- Front end of a planetary gearbox: bolts it to a machine and holds the output bearings. Datum: the machine plate's face; minus is toward the gears.
- Plate: 25 mm hole; four M4 screws on a 36 mm circle, four M3 on 32 mm, 45° apart.
- Two 22 × 7 bearings, from +1.5 to -5.5 and from -14.5 to -21.5. A spacer of 9 mm ± 0.025 parts their inner rings. The balls must never be clamped.
- Ring gear tube: 42 mm outside, end at -11.5, bore 37 H7 for 11 mm. Four M3 × 6 countersunk screws enter radially at -15.3, between the M4 positions.
- A carrier turns behind -22.5.
- Jam loads: 1,210 N on the front bearing, 675 N on the rear, 6 N m.
- -20 to 80 °C; 10,000 a year.

Shaft alignment depends on the two bearing seats and the tube's spigot being true to each other. All three are cut in one chucking from 6061-T6 bar.

- The boss is 25 mm and 2 mm high. It leaves 1.5 mm of wall round the front bearing, which reaches only 1.5 mm into it.
- Seats are 21.996 mm, a light grip that takes out play under the belt. Warmed to 80 °C, the flange opens about 0.03 mm and cold bearings slide in. In hot service the steel rings grow too, so the seats gain only about 0.015 mm on them. That still loosens them, which I accept because the belt's load on the outer rings does not rotate.
- The shoulder between the outer rings is 8.9 mm against the 9 mm spacer, so the inner rings meet first.
- The spigot is 36.98 mm and 10.5 mm long, ending 0.5 mm before the carrier.
- M4 threads are 8 mm deep, M3 6 mm. On the 36 mm circle the M4 threads leave 1 mm to the 42 mm rim.

The model, in CadQuery:

```python
"""Output flange."""

import math
import cadquery as cq

LEAD_IN = 0.3  # chamfer of the seats' mouths, boss, rim and spigot
SPIGOT_PLAY = 0.02  # spigots h6 in seats H7
BEARING_GRIP = 0.004  # taken off the bearings' outside diameter for seats K6
PITCH = {3: 0.5, 4: 0.7}  # ISO metric coarse
DRILL_POINT = 140
GEARBOX_D = 42
FLANGE_L = 11.5
Z_RING = -FLANGE_L
OUTPUT_BEARING = (8, 22, 7, 12.5, 19.2)  # 608 ZZ C3
OUTPUT_SEAT_D = OUTPUT_BEARING[1] - BEARING_GRIP
OUTPUT_BEARING_W = OUTPUT_BEARING[2]
BOSS_D, BOSS_H = 25, 2  # centring boss, h8
MOUNT_HOLES = ((4, 36, 0, 8), (3, 32, 45, 6))  # thread, bolt circle, first angle, depth
MOUNT_CHAMFER = 0.2
TAP_RUN_OUT = 2  # pitches drilled past a blind thread
SPACER_L = 9
END_PLAY = 0.1  # the shoulder between the outer rings is this much shorter than the spacer, so that the balls are never clamped
SHOULDER_BORE, SHOULDER_L = 19.5, SPACER_L - END_PLAY
FLANGE_SPIGOT_L = 10.5
Z_FRONT_BEARING = 1.5 - OUTPUT_BEARING_W
RING_SEAT_D = 37
RADIAL_ANGLES = (45, 135, 225, 315)
RADIAL_IN = 3.8  # from each end of the tube
RADIAL_M = 3
RADIAL_TAP = 4.5


def tan(angle):
    return math.tan(math.radians(angle))


def tapped_hole(m, depth, mouth=0):
    """A blind thread from z = 0 downward, with the chamfer of its mouth and the tap drill's run-out and point."""
    core, drilled = m - PITCH[m], depth + TAP_RUN_OUT * PITCH[m]
    hole = (
        cq.Workplane("XZ")
        .polyline([
            (0, 1), (m / 2, 1), (m / 2, -depth), (core / 2, -depth), (core / 2, -drilled),
            (0, -drilled - core / 2 / tan(DRILL_POINT / 2)),
        ])
        .close()
        .revolve(360, (0, 0), (0, 1))
    )
    if mouth:
        cone = cq.Solid.makeCone(m / 2 + mouth, m / 2 - mouth, 2 * mouth, cq.Vector(0, 0, 0), cq.Vector(0, 0, -1))
        hole = hole.union(cq.Workplane(obj=cone))
    return hole


rear, spigot = -FLANGE_L - FLANGE_SPIGOT_L, RING_SEAT_D - SPIGOT_PLAY
shoulder = Z_FRONT_BEARING - SHOULDER_L

flange = (
    cq.Workplane("XY")
    .circle(GEARBOX_D / 2)
    .extrude(-FLANGE_L)
    .edges("%CIRCLE")
    .chamfer(LEAD_IN)
    .union(cq.Workplane("XY").circle(BOSS_D / 2).extrude(BOSS_H))
    .union(cq.Workplane("XY", origin=(0, 0, -FLANGE_L)).circle(spigot / 2).extrude(-FLANGE_SPIGOT_L))
    .faces(">Z")
    .workplane()
    .cboreHole(SHOULDER_BORE, OUTPUT_SEAT_D, BOSS_H - Z_FRONT_BEARING)
    .faces("<Z")
    .workplane()
    .hole(OUTPUT_SEAT_D, shoulder - rear)
    .faces(">Z or <Z")
    .edges()
    .chamfer(LEAD_IN)
)

for m, circle, first, depth in MOUNT_HOLES:
    hole = tapped_hole(m, depth, MOUNT_CHAMFER).translate((circle / 2, 0, 0))
    for i in range(4):
        flange = flange.cut(hole.rotate((0, 0, 0), (0, 0, 1), first + 90 * i))

hole = (
    tapped_hole(RADIAL_M, RADIAL_TAP)
    .rotate((0, 0, 0), (0, 1, 0), 90)
    .translate((RING_SEAT_D / 2, 0, Z_RING - RADIAL_IN))
)
for angle in RADIAL_ANGLES:
    flange = flange.cut(hole.rotate((0, 0, 0), (0, 0, 1), angle))

result = flange
```
